- Job: the barrel in which an air cylinder's piston slides, at up to 1 m/s on unoiled air, greased once for life.
- Covers: two flat faces 230 mm apart clamp it. From each face a spigot, 31.9 mm in diameter, enters 5 mm. Its O-ring lies 1.5 to 3.5 mm from the face.
- Piston: seal for a 32 mm bore, 32.35 mm across when free, pushed in from one end.
- Tie rods: four outside, their near sides 20.3 mm from the axis.
- Switches outside must sense a magnet on the piston.
- Loads: 10 bar, 15 bar proof; 17 kN of clamping, or 33 kN if screws are overtightened.
- Mass matters. 20,000 a year.

Sliding on dry air for years calls for a hard, smooth bore, and the magnet calls for a wall that isn't magnetic. Aluminium cylinder tube is sold with both: drawn to H9, hard anodised and polished. Only sawing, facing to 230 mm and chamfering are left, so the finished bore is never recut along its working length.

Clamping sets the wall, not pressure. With 2.5 mm, 15 bar gives a hoop stress of 1.5 x 32 / 5 = 9.6 MPa. The outside is 37 mm, which clears the tie rods by 1.8 mm.

Each mouth opens to 32.8 mm over 1.2 mm. That is wider than the free piston seal, and it ends before the O-ring's place begins. The end face keeps 230 mm²: 74 MPa at 17 kN and 145 MPa at 33 kN, below the 170 MPa or so at which 6063-T6 yields.

The model, in FreeCAD:

```python
"""Tube. Cylinder tube, sold drawn to H9, hard anodised and polished inside to Ra 0.4."""

import FreeCAD as App
import Part
from FreeCAD import Vector

BORE = 32
STROKE = 200
BODY_L = 84 + STROKE
TUBE_D = 37
COVER_L = 27
TUBE_L = BODY_L - 2 * COVER_L
TUBE_LEAD_L, TUBE_LEAD_R = 1.2, 0.4


def half_section(points):
    """The closed outline (radius, height) of a round piece or hole."""
    corners = [Vector(r, 0, z) for r, z in points]
    return Part.Face(Part.makePolygon(corners + corners[:1]))


section = half_section([
    (BORE / 2 + TUBE_LEAD_R, 0), (TUBE_D / 2, 0), (TUBE_D / 2, TUBE_L), (BORE / 2 + TUBE_LEAD_R, TUBE_L),
    (BORE / 2, TUBE_L - TUBE_LEAD_L), (BORE / 2, TUBE_LEAD_L)])
tube = section.revolve(Vector(0, 0, 0), Vector(0, 0, 1), 360)

result = tube
Part.show(result)
```
